- The hand squeezes this grip on one arm of a pair of kitchen tongs; it must turn under the fingers as the arm swings.
- Datum: middle of the grip, on its axis.
- It turns on two round steel wire ends, 4 mm in diameter, which point at each other along the axis. Their tips are 20 mm either side of the datum.
- Each wire bends away from the axis at 34 mm from the datum, on a 6 mm centre-line radius, into a leg whose inner face is at 38 mm.
- For fitting, the tips can be sprung up to 70 mm apart.
- An identical grip on the other arm lies parallel, its axis 13.7 mm away when the tongs are shut. The two then touch and act as the stop.
- Squeeze: 40 N across the axis.
- Surroundings: steam, splashes and wet hands.
- Quantity: 400,000 a year.

Steam, wet hands and slow turning on steel suit polypropylene, which needs no grease or bush. At 400,000 a year it is injection moulded, parted along its axis.

The diameter is 13.5 mm. That leaves 0.2 mm to the other grip, which the play on the wires takes up when the tongs shut. The length is 70 mm, the most that passes between the sprung tips. It covers 15 mm of each wire, and the bends keep it from sliding along.

Two cores meet in the middle, because one slender pin through 70 mm would bend more easily. Each has 0.5 degrees of draft, so the bore runs from 4.5 mm at the mouths to 3.9 mm at the centre. At the wire tips it is still 4.24 mm, enough to turn freely.

The ends are rounded at 4 mm for the fingers. The wall reaches 4.8 mm, so cooling is slow and sink marks are possible; I accept that for a plain, solid grip.

The part in CadQuery (millimetres):

```python
"""Roller."""

from math import radians, tan
import cadquery as cq

ROLLER_D, ROLLER_L, ROLLER_EDGE_R = 13.5, 70, 4
ROLLER_BORE = 4.5  # at the mouths
BORE_DRAFT = 0.5  # narrowing toward the middle
BORE_WAIST = ROLLER_BORE - ROLLER_L * tan(radians(BORE_DRAFT))

bore = (
    cq.Workplane("XZ")
    .polyline([
        (0, -ROLLER_L / 2),
        (ROLLER_BORE / 2, -ROLLER_L / 2),
        (BORE_WAIST / 2, 0),
        (ROLLER_BORE / 2, ROLLER_L / 2),
        (0, ROLLER_L / 2),
    ])
    .close()
    .revolve(360, (0, 0, 0), (0, 1, 0))
)

roller = (
    cq.Workplane("XY")
    .circle(ROLLER_D / 2)
    .extrude(ROLLER_L / 2, both=True)
    .edges("%CIRCLE")
    .fillet(ROLLER_EDGE_R)
    .cut(bore)
)

result = roller
```
